A turning disc under a window cleaning robot passes suction from the chassis to the cleaning pad. The gap between disc and chassis must be closed against dirt and leaking air.

- Datum: the disc's axis, z = 0 at the underside of the chassis.
- Two ridges on the chassis, 1 mm high, leave a groove from radius 35.85 to 40.15 mm.
- The disc carries a round bead at radius 38, with a land 0.6 wide, 2.25 mm from the groove's floor.
- Suction inside the ring: 2,800 Pa.
- The disc turns at 22 rpm, both ways.
- Drag: at most 0.15 N m.
- Wet, with grit from the pane.
- 120,000 a year; two per robot.

Low drag matters as much as sealing here, because the disc's motor pays for it all the time. A rubber lip would grip when dry. Soft felt slides wet or dry and catches grit, and a slight leak does no harm at this vacuum.

The ring is 2.5 mm thick in a gap of 2.25, so the bead sinks in by only 0.25 mm, a tenth. It touches on a narrow line, and I estimate a drag of about 0.1 N m, still to be measured.

The ring runs from radius 36 to 40 mm, with 0.15 mm to each ridge. Its 4 mm width keeps the bead well inside the edges if disc and ring are a little off centre. The ridges hold it sideways and adhesive holds it up. A plain flat washer like this is cut from sheet on a steel-rule die.

CAD program (CadQuery, mm):

```python
"""Felt seal. Here z = 0 is its face toward the disc; the face glued to the underside of the chassis is z = 2.5."""

import cadquery as cq

FELT_R = 36
FELT_W = 4
FELT_T = 2.5


result = cq.Workplane("XY").circle(FELT_R + FELT_W).circle(FELT_R).extrude(FELT_T)
```
